This piece joins a robot's steering kingpin to the leg that hangs below it. The kingpin's 40 mm foot comes down through it on the steering axis, with a 60 mm collar resting on top; underneath stand two 8 mm side plates, their outer faces 70 mm ahead of and behind the axis and their upper edges running from 65 mm inboard to 98 mm outboard, and between them a 10 mm cross plate, 66 to 76 mm outboard. The wheel carries 1,400 N and can be pushed by 1,000 N in any direction at the ground, 670 mm below; the column ends 8 mm above this piece, in mud and rain, and we make 48 a year.

The hard case is a push along the direction of travel: 1,000 N x 0.67 m = 670 N m, which the kingpin hands over to two side plates 132 mm apart as a pair of 5.1 kN forces. At the edge of the hole, 46 mm from a side plate, that bends the piece with 234 N m.

I use a flat plate, 10 mm thick. The wheel's 1,400 N adds 700 N x 46 mm = 32 N m on one side, which makes 266 N m. The kingpin bends mainly the strip beside it, not the whole 163 mm length: across the collar's 60 mm the section modulus is 1,000 mm³, so the stress is about 266 MPa. S235 would yield at that, so I take S355, which leaves a factor of 1.3 for harder knocks.

The outline, 140 x 163 mm, covers the upper edges of the side plates. The hole is 40.4 mm, a slip fit that centres the kingpin. Its play would still let the pin tilt by 2.3 degrees, so the collar is clamped flat on the plate, which holds the kingpin upright for welding at the collar and from below. Laser cutting gives both in one step.

The part in build123d (millimetres):

```python
"""Leg top."""

from build123d import *

PLATE = 10  # thickness
WELD_PLAY = 0.4  # a tube or pin in the hole that it is welded into
KING_FOOT_D = 40
LEG_HALF, CHEEK_T, LEG_IN, LEG_OUT = 62, 8, 65, 98
CUT = Mode.SUBTRACT


def rod(d, z0, z1, at=((0, 0),), on=Plane.XY, mode=Mode.ADD):
    with Locations(*[on.location * Pos(x, y, (z0 + z1) / 2) for x, y in at]):
        Cylinder(d / 2, abs(z1 - z0), mode=mode)


def bore(d, z0, z1, at=((0, 0),), on=Plane.XY):
    rod(d, z0, z1, at, on, CUT)


def pad(w, h, r, z0, z1, at=((0, 0),), on=Plane.XY, mode=Mode.ADD):
    """A rectangle with round corners, extruded."""
    with BuildSketch(on.offset(z0)) as outline:
        with Locations(*at):
            RectangleRounded(w, h, r)
    extrude(outline.sketch, amount=z1 - z0, dir=on.z_dir, mode=mode)


with BuildPart() as p:
    pad(2 * (LEG_HALF + CHEEK_T), LEG_IN + LEG_OUT, 3, 0, PLATE, [(0, (LEG_IN - LEG_OUT) / 2)])
    bore(KING_FOOT_D + WELD_PLAY, 0, PLATE)

result = p.part
```
